A closed circuit breaker must not be moved in its cubicle. Under its 25 mm main shaft stands an upright rod of 10 mm, square to the shaft and in line with its axis, whose top rests 34 mm below that axis. When the breaker is open, the rod must be free to rise 13.2 mm; when it is closed, this part on the shaft has to stop the rod after about 1 mm and stand up to 5.6 kN from below. Between open and closed the shaft turns 50°, but it may come to rest 1.7° short. 1,500 a year, indoors.

The rod's push should go straight into the shaft and not try to turn it, so I use a radial finger that points down at the rod when the breaker is closed. Its tip has a radius of 33 mm, which leaves the 1 mm.

The finger is 14 mm wide. If the shaft stops 1.7° short, the tip shifts by 1 mm and still covers the whole 10 mm rod. With the breaker open, the finger has swung 50° aside and the rod rises toward the hub, whose 20 mm radius leaves it 14 mm.

Laser-cut C45 plate of 10 mm is enough: 5.6 kN on 14 x 10 mm is 40 MPa. The 25 mm bore is reamed, and a 5 mm cross pin keeps the angle; it sees little load, since the push passes through the shaft's axis.

CAD program (CadQuery, mm):

```python
"""Interlock cam. Its finger stands over the interlock rod while the breaker is closed.

The shaft's axis is z, with z = 0 in the middle of the plate. The finger is drawn along +x, which points down when the breaker is closed.
"""

import math

import cadquery as cq

THROUGH = 800
SHAFT_D = 25
HUB_R = 20
BLADE_T = 10
SMALL_PIN = 5
LOCK_CAM_R, LOCK_CAM_W = 33, 14

half_w = LOCK_CAM_W / 2
tip_x = math.sqrt(LOCK_CAM_R**2 - half_w**2)

hub = cq.Workplane("XY").circle(HUB_R).extrude(BLADE_T / 2, both=True)
finger = (
    cq.Workplane("XY")
    .moveTo(0, -half_w)
    .lineTo(tip_x, -half_w)
    .threePointArc((LOCK_CAM_R, 0), (tip_x, half_w))
    .lineTo(0, half_w)
    .close()
    .extrude(BLADE_T / 2, both=True)
)
shaft_bore = cq.Workplane("XY").circle(SHAFT_D / 2).extrude(THROUGH, both=True)
cross_hole = cq.Workplane("XZ").circle(SMALL_PIN / 2).extrude(THROUGH / 2, both=True)

result = hub.union(finger).cut(shaft_bore).cut(cross_hole)
```
